- Holds the electrical connector on the front of a gripper's slotted aluminium beam.
- Datum: the plate's centre on the beam face; x along the beam, y up.
- Beam: M6 slot nuts in rows at y = ±20. Each screw has a steel sleeve 7.5 mm high and 8.5 mm across, with a 12 × 1 mm flange on the beam.
- Connector: two M3 screws at x = −20.5 and 9.5, y = 2, into brass heat-set inserts 6 mm long, made for 4 mm holes. Its housing covers x = −17.5 to 6.5 and y = −12 to 25, with ears round the screws.
- Cable splitter: 12.6 mm body, 18 mm long, at x = −5.5, y = 2. Its 16 × 1.5 mm rim is trapped under the housing, and its tail must enter the beam.
- Plugged by hand; press oil about.
- Room: 70 × 70 mm.
- 300 a year.

The plate combines bosses, a recess and a hollow back, so I mould it in PA6-GF30 in a plain two-plate mould, parted on the beam's face.

It measures 52 × 60 × 13 mm. At 13 mm the 18 mm splitter still reaches 5 mm into the beam. The front wall is 3 mm and the skirt 2.3 mm, with everything cored from behind.

Two beam screws stand on a diagonal, at (14, 20) and (−14, −20). A screw at (−14, 20) would lie under the connector's housing. The two corners without screws are cut off by 12 mm.

Each screw bears on its steel sleeve, so tightening does not crush the polymer. The inserts sit in 8 mm bosses, which leaves 2 mm of wall round their 4 mm holes. Their knurls are wider than the holes and melt into that wall. A recess 16.2 mm wide and 1.5 mm deep takes the splitter's rim, and the connector closes it.

The part in CadQuery (millimetres):

```python
"""Connector plate."""

import math
import cadquery as cq

SIDES = (1, -1)
DRAFT = 1  # degrees, on the moulded pieces
WALL, RIB, SKIRT = 3.5, 3, 2.3  # of the moulded pieces
CORE_R, STEP_R = RIB / 2, 0.6  # inside corners where their walls meet, and at bosses, steps and narrow channels
BOSS_R, SINK_BOSS_R = 5.9, 8.6  # round a screw's shank, and round its counterbore
M6_SINK = 12
SLEEVE_D, SLEEVE_FLANGE = 8.5, (12, 1)  # steel sleeves carry the plate's screws down to the beam
SLOT_AT = 20  # from the middle of each face
PLUG_HOLE = 13
FLANGE_W = 60
FLANGE_T = 13
FLANGE_SEAT = 7.5
PLATE_W = 52
PLATE_R = 9
PLATE_CUT = 12
PLATE_SCREW_X = 14
PLUG_AT = (-5.5, 2)
PLUG_PITCH = 30
INSERT_D, INSERT_L = 4, 6
SPLITTER_RIM = (16, 1.5)


def rounded(corners):
    """A sketch through corners (x, y) or (x, y, radius)."""
    points = [c[:2] for c in corners]
    shape = cq.Sketch().polygon(points + points[:1])
    for c in corners:
        if len(c) > 2:
            corner = cq.selectors.NearestToPointSelector((c[0], c[1], 0))
            shape = shape.reset().vertices(corner).fillet(c[2])
    return shape.reset()


def turned(profile):
    """A solid of revolution about z through (radius, z) corners."""
    return cq.Workplane("XZ").placeSketch(rounded(profile)).revolve(360, (0, 0), (0, 1))


def slope(degrees):
    return math.tan(math.radians(degrees))


def cored(plan, depth, r):
    """A moulded pocket over a plan, with draft; r rounds the edge of its floor."""
    return cq.Workplane("XY").placeSketch(plan).extrude(depth, taper=DRAFT).faces(">Z").edges().fillet(r)


def boss_with_root(r, end, root):
    """A moulded boss that hangs from z = root down to z = end, with draft and a round at its root."""
    foot = r + (root - end) * slope(DRAFT)
    return turned([(0, end), (r, end), (foot, root, STEP_R), (foot + 2 * STEP_R, root), (foot + 2 * STEP_R, root + 1), (0, root + 1)])


def sleeve_seats():
    """Room for the sleeves' flanges, which bear on the beam."""
    return cq.Workplane("XY").pushPoints(plate_screws()).circle(SLEEVE_FLANGE[0] / 2 + 0.2).extrude(SLEEVE_FLANGE[1])


def plate_screws():
    return [(s * PLATE_SCREW_X, s * SLOT_AT) for s in SIDES]


def plug_screws():
    return [(PLUG_AT[0] + s * PLUG_PITCH / 2, PLUG_AT[1]) for s in SIDES]


x, y = PLATE_W / 2, FLANGE_W / 2
half = [(x, PLATE_CUT - y, 5), (x, y, PLATE_R), (PLATE_CUT - x, y, 5)]
outline = rounded(half + [(-a, -b, r) for a, b, r in half])
inside = [(x - SKIRT, PLATE_CUT - y + 1, 3), (x - SKIRT, y - SKIRT, PLATE_R - SKIRT), (PLATE_CUT - x + 1, y - SKIRT, 3)]
inside = rounded(inside + [(-a, -b, r) for a, b, r in inside])
floor, step = FLANGE_T - RIB, FLANGE_SEAT - WALL
bosses = [
    (plate_screws(), BOSS_R, 0, step),
    (plate_screws(), SINK_BOSS_R, step, floor),
    (plug_screws(), INSERT_D, FLANGE_T - INSERT_L - 1, floor),
    ([PLUG_AT], SPLITTER_RIM[0] / 2 + 1.5, floor - 1, floor),
]

room = cored(inside, floor, CORE_R)  # cored from the beam's side
for places, r, end, root in bosses:
    boss = boss_with_root(r, end, root)
    for a, b in places:
        room = room.cut(boss.translate((a, b, 0)))

shanks = cq.Workplane("XY").pushPoints(plate_screws()).circle(SLEEVE_D / 2).extrude(FLANGE_SEAT)
sinks = (
    cq.Workplane("XY", origin=(0, 0, FLANGE_SEAT))
    .pushPoints(plate_screws())
    .circle(M6_SINK / 2)
    .extrude(FLANGE_T, taper=-DRAFT)
)
inserts = cq.Workplane("XY").pushPoints(plug_screws()).circle(INSERT_D / 2).extrude(FLANGE_T)  # for heat-set inserts
plug_hole = (
    cq.Workplane("XY", origin=(*PLUG_AT, 0))
    .circle(PLUG_HOLE / 2 + FLANGE_T * slope(DRAFT))
    .extrude(FLANGE_T, taper=DRAFT)
)
rim = (
    cq.Workplane("XY", origin=(*PLUG_AT, FLANGE_T))
    .circle(SPLITTER_RIM[0] / 2 + 0.1)
    .extrude(-SPLITTER_RIM[1])  # the housing holds the splitter's rim in here
)

plate = (
    cq.Workplane("XY")
    .placeSketch(outline)
    .extrude(FLANGE_T, taper=DRAFT)
    .cut(room)
    .cut(shanks)
    .cut(sinks)
    .cut(inserts)
    .cut(plug_hole)
    .cut(rim)
    .cut(sleeve_seats())
)

result = plate
```
